Two upright strips and two short ones frame the chamber side of a foamed refrigerator door. Design the upright strip; we need 4,000 a year. It joins the steel outer skin to the stainless inner panel, carries the magnetic gasket, and must keep the skin from getting cold.

Datums are the cabinet's front face and the edge of its opening, 1,544 mm high.
- Skin: ends 66 mm outside the edge and 12 mm in front of the cabinet.
- Gasket: centred 50 mm outside the edge, its foot 25 mm wide and 12 mm in front of the cabinet. Its barbed dart is 6 mm wide and 5.5 mm deep, and is pushed in and pulled out by hand.
- Panel: 0.6 mm thick, chamber side level with the cabinet's face, edge 13 mm inside the opening.
- Cabinet trim: stands 1.8 mm into the opening. Shelves begin 10 mm behind the face.

The hinge axis is 60 mm outside the right edge and 43 mm in front. Foam presses from behind while it rises. Ethanol and water reach the surface.

The strip has one section along its whole length, so I extrude it in PVC and mitre the ends at 45°. PVC conducts little heat, and the section keeps 79 mm between the cold panel's edge and the steel skin. Walls are about 2 mm throughout, so the profile cools evenly.

- **Gasket groove:** a 4 mm mouth opens into a channel 7 mm wide, 6 mm deep in all. The 6 mm barbs fold through the mouth and catch behind it.
- **Middle band:** it stands 7 mm from the cabinet instead of 12 mm, which makes room for 5 mm more foam. The gasket's foot reaches in to 50 - 12.5 = 37.5 mm outside the edge, so a step with its face at 38 mm would collide with it by 0.5 mm and the foot couldn't lie flat. The step's wall therefore stands 34–36 mm outside the edge, on the short strips too, so that the mitres meet; that leaves the foot 1.5 mm.
- **Rim:** it covers the outer 11.5 mm of the panel and hides the cut edge. Two ribs press on the panel and hold back the rising foam. At the skin the strip only butts, with no lap to stop the foam, so I have that seam taped over from outside before foaming. The tape is 25 mm wide, half of it on the strip: 12.5 mm of the 14 mm between the skin and the groove's mouth. It is peeled off before the gasket goes in.

The rim enters the opening by 4 mm, clear of the shelves, and passes the trim with 2.7 mm to spare. On the free side the swing brings it only 4 × 47 / 588 = 0.3 mm closer as it leaves.

CAD program (build123d, mm):

```python
"""Long door frame."""

from build123d import *

OPEN_H = 1544
GASKET = 12
FRAME_W = 66
GROOVE = 50
SIDES = (-1, 1)
CUT = Mode.SUBTRACT


def mitred(length, outline, *hollows):
    """A strip of a frame; x runs outward from the edge of the cabinet's opening."""
    with BuildPart() as p:
        with BuildSketch():
            Polygon(*outline, align=None)
            for hollow in hollows:
                Polygon(*hollow, align=None, mode=CUT)
        extrude(amount=length, both=True)
        for s in SIDES:
            split(bisect_by=Plane((0, 0, s * length / 2), z_dir=(1, 0, -s)))
    return p.part


# The step clears the gasket's foot by 1.5; the seam with the skin is taped while foaming
FRAME_SECTION = [[(-24.5, 0), (-22.5, 0), (-22.5, 2), (-16, 2), (-16, 0), (-14, 0), (-14, 2), (-6.5, 2), (-6.5, -9), (34, -9), (34, -14),
                  (GROOVE - 5.5, -14), (GROOVE - 5.5, -20), (GROOVE + 5.5, -20), (GROOVE + 5.5, -14), (FRAME_W, -14), (FRAME_W, -GASKET),
                  (GROOVE + 2, -GASKET), (GROOVE + 2, -13.5), (GROOVE + 3.5, -13.5), (GROOVE + 3.5, -18), (GROOVE - 3.5, -18),
                  (GROOVE - 3.5, -13.5), (GROOVE - 2, -13.5), (GROOVE - 2, -GASKET), (36, -GASKET), (36, -7), (-4.5, -7), (-4.5, 4), (-24.5, 4)]]
length = OPEN_H

result = mitred(length, *FRAME_SECTION)
```
